- Holds one hinge pin of a cabinet door, inside a sheet steel cabinet with a 1.9 mm skin.
- Pin: a bought half-length grooved pin, 5 mm in diameter and 20 mm long. Its grooves cover the first 10 mm and must be fully gripped. At least 6 mm of the plain end must stand out, through a 1 mm washer, into the door's folded edge.
- Pin axis: upright, 9.5 mm from the skin's inner face.
- Upper and lower pins of a door share one axis, about 440 mm apart.
- Load: about 100 N sideways on each pin, from a 3 kg door and a hand leaning on its free edge.
- Need: 800 a year.

A pin 9.5 mm off the skin suits 19.05 mm bar: with the hole in its middle, the block lies flat against the sheet. It is sawn from S235 flat bar and welded to the skin.

The bar is 12.7 mm thick along the pin. That covers the 10 mm of grooves and leaves 20 − 12.7 = 7.3 mm standing out for the washer and the door. The block is 25 mm long along the skin, which spreads the weld on thin sheet.

Two pins 440 mm apart must line up, and welding pulls thin sheet about. Both blocks are therefore threaded on one straight 5 mm rod and clamped to the skin for welding, and the rod is drawn out downward once they are cold. The hole is drilled to its full 5 mm beforehand, as drawn, which is all that a grooved pin asks. Reaming both blocks in line afterwards would take a tool with some 500 mm of reach, and one so thin follows the holes that it finds. The door forgives what pull is left: its holes are 5.3 mm in 1.9 mm sheet, so a pin that leans by 2° takes up 1.9 × tan 2° = 0.07 mm of the 0.3 mm play, and a block that sits 1 mm off along the skin moves the door's free edge, 371 mm away, by 371 / 440 = 0.8 mm in a gap of 2.5 mm. The 100 N load is slight. It acts about 3 mm outside the block, which is 10.7 mm from the middle of the 10 mm grip, so the pressure in the hole peaks at 100 / (5 × 10) × (1 + 6 × 10.7 / 10) = 15 MPa; S235 yields at 235 MPa.

The part in FreeCAD (millimetres):

```python
"""Hinge block."""

import FreeCAD as App
import Part
from FreeCAD import Vector

BAR_13 = 12.7
BAR_19 = 19.05
HINGE_PIN = 5
HINGE_L = 25


def make_hinge_block():
    block = Part.makeBox(BAR_19, HINGE_L, BAR_13, Vector(-BAR_19 / 2, -HINGE_L / 2, 0))
    hole = Part.makeCylinder(HINGE_PIN / 2, BAR_13)
    return block.cut(hole)


result = make_hinge_block()
Part.show(result)
```
